This plate hangs the upright axis of a gantry on its cross slide. Origin: plate's centre, seen from the front, x left and y down, mm.

- Rear: the slide touches it on two strips, y 43 to 54 and −43 to −54. M5 threads at (±45, ±48); 5 mm dowels, 8 proud, at (0, ±48). Between the strips a fixed lid passes 1 mm behind.
- Front: the upright body, 62 wide and longer than the plate. M5 threads 8.5 deep at (±18, ±30); 5 mm dowels, 8 proud, at (−18, 14) and (18, −14).

The upright body is put on first, and the pair then goes onto the slide.

About 10 kg hangs on the front, its centre of mass up to 150 above the plate's. It is shaken front to back at 24 m/s². The upright axis must come out square to the cross axis. Dry room; 300 a year, one per gantry.

Squareness rests on the four dowel holes, so all are reamed in one holding, through a flat 6061-T6 plate. It is 110 × 108 × 12 mm, milled and anodised black. The dowel holes are plugged for the anodising: a coat of 0.01 mm would narrow them by up to 0.01, and an m6 dowel has only 0.008 to 0.016 of play in a 5.02 hole.

The screws go in from both sides. Those of the upright body enter from the rear, where the lid passes 1 mm away, so their heads are sunk 5.4 mm. Those of the slide enter from the front at x ±45, outside the 62 mm body, and stay reachable once it is on.

Shaking gives 10 × 24 × 0.15 = 36 N m. Over the 96 mm between the slide's screw rows that is 375 N a pair, and the direct pull of 240 N adds 120. Between the rows this bends the plate by 495 × 18 / (110 × 12² / 6) = 3.4 MPa. Strength therefore doesn't set the thickness: 12 mm leaves 6.6 under the screw heads and takes the full 8 mm of each dowel.

The model, in CadQuery:

```python
"""YZ plate, between the cross slide and the upright body. x and y are the brief's; z = 0 is the rear face and z = 12 the front."""

import cadquery as cq

Z_START = 32
WIDE, NARROW = 50, 31  # half widths
CARRIAGE = 110
EAR_TOP = 58
EAR_OUT = 4
EAR_SCREW = 45
SADDLE_T = 10
YZ_T = 12
PLATE_R = 2
BEAM_GAP = 1
BEAM_Z = EAR_TOP + SADDLE_T + BEAM_GAP + WIDE
CLEAR = {5: 5.5}
COUNTERBORE = {5: 9.5}
LEAD_IN = 0.5
SLIP = 0.02
MOUNT_IN = 13
Z_MOUNTS, Z_PINS = (57, 117), (73, 101)
BOTH = (-1, 1)
CAP_SINK, PLATE_HALF = 5.4, WIDE + EAR_OUT

mount_y = NARROW - MOUNT_IN
carriage = [(a * EAR_SCREW, b * (WIDE - 2)) for a in BOTH for b in BOTH]
dowels = [(0, s * (WIDE - 2)) for s in BOTH] + [(s * mount_y, BEAM_Z - Z_START - x) for x, s in zip(Z_PINS, BOTH)]
module = [(s * mount_y, BEAM_Z - Z_START - x) for x in Z_MOUNTS for s in BOTH]

plate = (
    cq.Workplane("XY")
    .box(CARRIAGE, 2 * PLATE_HALF, YZ_T, centered=(True, True, False))
    .edges("|Z")
    .fillet(PLATE_R)
)

# reamed dowel holes, with a lead-in at the rear face
plate = plate.pushPoints(dowels).circle((5 + SLIP) / 2).cutBlind(YZ_T)
plate = plate.faces("<Z").edges("%CIRCLE").edges(cq.selectors.RadiusNthSelector(-1)).chamfer(LEAD_IN)

# module screws, heads sunk in the rear face
plate = plate.pushPoints(module).circle(CLEAR[5] / 2).cutBlind(YZ_T)
plate = plate.pushPoints(module).circle(COUNTERBORE[5] / 2).cutBlind(CAP_SINK)

# carriage screws, heads sunk in the front face
plate = (
    plate.faces(">Z")
    .workplane(origin=(0, 0, 0))
    .pushPoints(carriage)
    .cboreHole(CLEAR[5], COUNTERBORE[5], CAP_SINK)
)

result = plate
```
